Behind the front shell of an instrument door, this piece closes the back and traps window, hinge pins and door springs. Datum: the door's middle, the bench, and the door's rear face. The shell is 345 wide, 18 to 185 high and 15 deep, with 2.5 mm walls and a round top. Its bosses take nine 2.2 mm tapping screws: four end 2.5 ahead of the rear face, 168 up at -162, -106, 86 and 157; five end 7.5 ahead of it, at -103 and -3, 50.2 up, at 150, 95 up, at 144, 131 up, and at 139, 43 up. Two 3 mm hinge pins lie 7.5 ahead of the rear face, 177.5 up, centred at -136 and 118; fixed arms 4 wide grip each pin 11 to either side of its centre. A sprung shoe loads each pin with up to 60 N. The window ends at 62, spans 55 to 148 high, and has a 1.5 mm lip inside the shell. A tray's lip enters the door up to 45.8 high, from -164 to -10. A Hall switch looks for a 6 × 3 magnet at 145, 66 up. A latch grips 6 behind the face at 163, 48 up. A cover 6 behind the face, before the switch, has a 10 × 14 opening at 139, 53 up, for a finger that reaches 12.5 behind the face. The cabinet's left side door starts 1 behind the face, its inner side at -165.5; a rib laps behind its edge. Self-extinguishing; 2,000 a year.

So many functions on one face call for a moulding, and it must be self-extinguishing, so it is flame-retardant PC-ABS with a 2.5 mm plate.

The lower edge lies at 47 mm, 1.2 above the tray's lip, and steps down to 19 only at the right, beyond the tray. A raised frame round a 205 × 82 mm opening presses the window's lip against the shell, so the window needs no screws.

Each pin lies in a bore split between shell and liner: half-cradles 17 mm to either side of the hinge's centre share the 60 N. Open ways let the fixed arms swing, and the tongue left between them keeps the sprung shoe in.

A hook 10 mm long with a 2 mm barb meets the latch; a window beside it lets the mould's core form the barb. The magnet sits in a boss that brings it 5 mm behind the face. Nine screws hold the piece, five of them sunk in wells.

CAD program (CadQuery, mm):

```python
"""Door liner. x runs from the door's middle and z from the bench; the door's rear face is y = -1, and +y points to the rear."""

import math
import cadquery as cq

SIDES = (-1, 1)
HALF = 172.5
HEIGHT = 200
SKIRT = 18
SHOULDER = 185
WALL = 2.5
DRAFT = 1
DOOR_FRONT, DOOR_BACK = -16, -1
DOOR_R = (DOOR_BACK - DOOR_FRONT) / 2
PIVOT_Y, PIVOT_Z = DOOR_FRONT + DOOR_R, SHOULDER - DOOR_R
WINDOW_RIGHT = 62
WINDOW_HIGH = 148
WINDOW_LIP = 1.5
LINER_LOW, LINER_STEP = 47, 123
LINER_OPENING = (-149, 56, 62, 144)
LINER_SCREWS = [(x, 168) for x in (-162, -106, 86, 157)]
LINER_NOTCHES, LINER_WELLS, WELL_FLOOR = [(-103, 50.2), (-3, 50.2)], [(150, 95), (144, 131), (139, 43)], -6.5
LINER_FEET, LINER_GAPS = (-163, -129, -80, -31, 20), (-156, 78)
LINER_STRIP, LINER_FIELD, LINER_SQUARE, LINER_RIM, LINER_SUNK = -152, 161, (143, 161), (146, 158, 88, 106), 0.6
LIGHT_RIB = (-164.2, 72, 163)  # it laps behind the side door's edge
HINGES = (-136, 118)
HINGE_ARM = 11
HINGE_ARM_W = 4
HINGE_PIN = 3
CRADLE = 17
HINGE_LOW = 164
TONGUE_ROOT = 151
DOOR_MAGNET, DOOR_FINGER = (145, 66), (139, 51)
CATCH_X, CATCH_Z, CATCH_H = 163, 48, 8
COVER_FRONT = 5


def blocks(w, h, centres, start, end, draft=0):
    """Blocks at (x, z) centres, from y = start to y = end; they narrow toward the end by the draft."""
    return cq.Workplane("XZ", origin=(0, start, 0)).pushPoints(centres).rect(w, h).extrude(start - end, taper=draft)


def block(u0, u1, v0, v1, start, end, draft=0):
    return blocks(abs(u1 - u0), abs(v1 - v0), [((u0 + u1) / 2, (v0 + v1) / 2)], start, end, draft)


def islands(w, h, centres, start, end):
    """Blocks left standing in a drafted pocket; they widen toward its floor."""
    grow = 2 * abs(end - start) * math.tan(math.radians(DRAFT))
    return blocks(w + grow, h + grow, centres, end, start, DRAFT)


def discs(d, centres, start, end, draft=0):
    return cq.Workplane("XZ", origin=(0, start, 0)).pushPoints(centres).circle(d / 2).extrude(start - end, taper=draft)


def shifted(points, by):
    return [(u + by[0], v + by[1]) for u, v in points]


def door(inset, low):
    """The door from the side: round at the top about its pivot."""
    return (
        cq.Workplane("YZ", origin=(-HALF, 0, 0))
        .moveTo(DOOR_FRONT + inset, low)
        .lineTo(DOOR_FRONT + inset, PIVOT_Z)
        .threePointArc((PIVOT_Y, SHOULDER - inset), (DOOR_BACK - inset, PIVOT_Z))
        .lineTo(DOOR_BACK - inset, low)
        .close()
        .extrude(2 * HALF)
    )


def liner_plan():
    half = HALF - WALL - 0.3
    return block(-half, half, LINER_LOW, HEIGHT, PIVOT_Y, 0, DRAFT).union(
        block(LINER_STEP, half, SKIRT + 1, HEIGHT, PIVOT_Y, 0, DRAFT)
    )


plate, lip = DOOR_BACK - WALL, DOOR_FRONT + WALL + WINDOW_LIP
x0, x1, z0, z1 = LINER_OPENING

liner = (
    door(0, 0)
    .cut(door(WALL, -1))
    .intersect(block(-HALF, HALF, 0, HEIGHT, PIVOT_Y + 0.3, 0))
    .intersect(liner_plan())
)

# the frame that bears on the window's lip, with a channel below the window, and the closed block at the lower right
left, right = LINER_STRIP, x1 + 4.5
channel = block(left, right, LINER_LOW + 2.4, z0 - 2.2, DOOR_BACK, lip + 2, DRAFT).cut(
    islands(16, 10, LINER_NOTCHES, DOOR_BACK, lip + 2)
)
liner = (
    liner.union(block(LINER_STRIP - 2.2, WINDOW_RIGHT + 1, LINER_LOW + 0.3, WINDOW_HIGH + 2, plate, lip, DRAFT))
    .cut(block(left, right, z0 - 0.4, WINDOW_HIGH - 0.5, DOOR_BACK, lip + 2, DRAFT))
    .cut(channel)
    .cut(block(x0, x1, z0, z1, lip + 2, lip))
    .cut(block(LINER_STRIP, x1 + 1, z1, LINER_FIELD, DOOR_BACK, DOOR_BACK - LINER_SUNK))
    .cut(block(*LINER_RIM, DOOR_BACK, DOOR_BACK - LINER_SUNK))
    .cut(blocks(6, 6, [LINER_SQUARE], DOOR_BACK, plate, DRAFT))
)

x, low, high = LIGHT_RIB
rib = (
    cq.Workplane("YZ", origin=(x - 2, 0, 0))
    .polyline([(DOOR_BACK, low), (4, low + 5), (4, high - 5), (DOOR_BACK, high)])
    .close()
    .extrude(4)
    .intersect(block(x - 0.8, x + 0.8, 0, HEIGHT, DOOR_BACK, 4, DRAFT))
)
liner = liner.union(rib)

for wall in (
    (LINER_STEP + 0.3, LINER_STEP + 2.3, SKIRT + 1.3, LINER_LOW + 2),
    (LINER_STEP + 0.3, HALF - WALL - 0.8, SKIRT + 1.3, SKIRT + 3.3),
):
    liner = liner.union(block(*wall, plate, DOOR_FRONT + WALL, DRAFT))

# the lower wall stands on feet; screws lie deep in its two notches and in three wells
gaps = block(*LINER_GAPS, 0, LINER_LOW + 0.9, lip, lip + 4, DRAFT).cut(
    islands(11.2, 10, [(x, LINER_LOW) for x in LINER_FEET], lip, lip + 4)
)
liner = (
    liner.union(block(-HALF + WALL + 0.8, LINER_STEP + 1, LINER_LOW + 0.1, LINER_LOW + 2, plate, lip, DRAFT))
    .union(blocks(11, 1.5, [(x, LINER_LOW + 1.05) for x in LINER_FEET], lip, DOOR_FRONT + WALL))
    .union(block(LINER_GAPS[1], LINER_STEP + 1, LINER_LOW + 0.3, LINER_LOW + 1.8, lip, DOOR_FRONT + WALL))
    .cut(gaps)
    .cut(blocks(11, 8, shifted(LINER_NOTCHES, (0, -1)), lip, WELL_FLOOR - 2, DRAFT))
    .union(blocks(10, 11, LINER_WELLS, plate, WELL_FLOOR - 2, DRAFT))
    .cut(blocks(12, 7, shifted(LINER_NOTCHES, (0, -0.5)), DOOR_BACK, WELL_FLOOR, DRAFT))
    .cut(blocks(7, 8, LINER_WELLS, DOOR_BACK, WELL_FLOOR, DRAFT))
    .cut(discs(2.4, LINER_NOTCHES + LINER_WELLS, WELL_FLOOR, WELL_FLOOR - 2))
    .union(blocks(7, 2.2, [DOOR_FINGER], DOOR_BACK, 11.5, DRAFT))
)

cradles = [(x + s * CRADLE, PIVOT_Z) for x in HINGES for s in SIDES]
bearers = blocks(3.2, 9, cradles, plate + 1, PIVOT_Y, DRAFT).intersect(door(1, 0))
liner = liner.union(bearers)

# the ways for a hinge's arms; the tongue between them covers the sprung shoe
inner, outer = HINGE_ARM - 3.7, HINGE_ARM + HINGE_ARM_W / 2 + 0.5
for x in HINGES:
    pin_way = (
        cq.Workplane("YZ", origin=(x - CRADLE - 3, 0, 0))
        .center(PIVOT_Y, PIVOT_Z)
        .circle((HINGE_PIN + 0.2) / 2)
        .extrude(2 * (CRADLE + 3))
    )
    # seam round the tongue
    seam = block(x - 8.6, x + 8.6, TONGUE_ROOT, HINGE_LOW, DOOR_BACK, DOOR_BACK - 2 * LINER_SUNK).cut(
        block(x - 7.5, x + 7.5, TONGUE_ROOT + 1.1, HEIGHT, DOOR_BACK, DOOR_BACK - 2 * LINER_SUNK)
    )
    liner = (
        liner.cut(pin_way)
        .cut(block(x - outer, x - inner, HINGE_LOW - 1, HEIGHT, 0, PIVOT_Y, DRAFT))
        .cut(block(x + inner, x + outer, HINGE_LOW - 1, HEIGHT, 0, PIVOT_Y, DRAFT))
        .cut(seam)
    )

liner = (
    liner.union(discs(9.4, [DOOR_MAGNET], DOOR_BACK, COVER_FRONT - 1, DRAFT))
    .cut(discs(6.05, [DOOR_MAGNET], COVER_FRONT - 1, COVER_FRONT - 4))
    .cut(discs(5, [DOOR_MAGNET], plate, COVER_FRONT - 6, DRAFT))
)

catch = (
    cq.Workplane("XY")
    .polyline(
        [
            (CATCH_X + 0.15, DOOR_BACK),
            (CATCH_X + 2.7, DOOR_BACK),
            (CATCH_X + 2.4, 9),
            (CATCH_X + 1, 9),
            (CATCH_X - 2, 5.8),
            (CATCH_X - 2, 5.2),
            (CATCH_X, 5.2),
        ]
    )
    .close()
    .extrude(HEIGHT)
    .intersect(blocks(20, CATCH_H, [(CATCH_X, CATCH_Z)], DOOR_BACK, 10, DRAFT))
)
liner = (
    liner.union(catch)
    .cut(
        block(
            CATCH_X - 5,
            CATCH_X + 0.15,
            CATCH_Z - CATCH_H / 2 - 0.5,
            CATCH_Z + CATCH_H / 2 + 0.5,
            DOOR_BACK,
            plate,
        )
    )
    .cut(discs(2.4, LINER_SCREWS, DOOR_BACK, plate))
)

result = liner
```
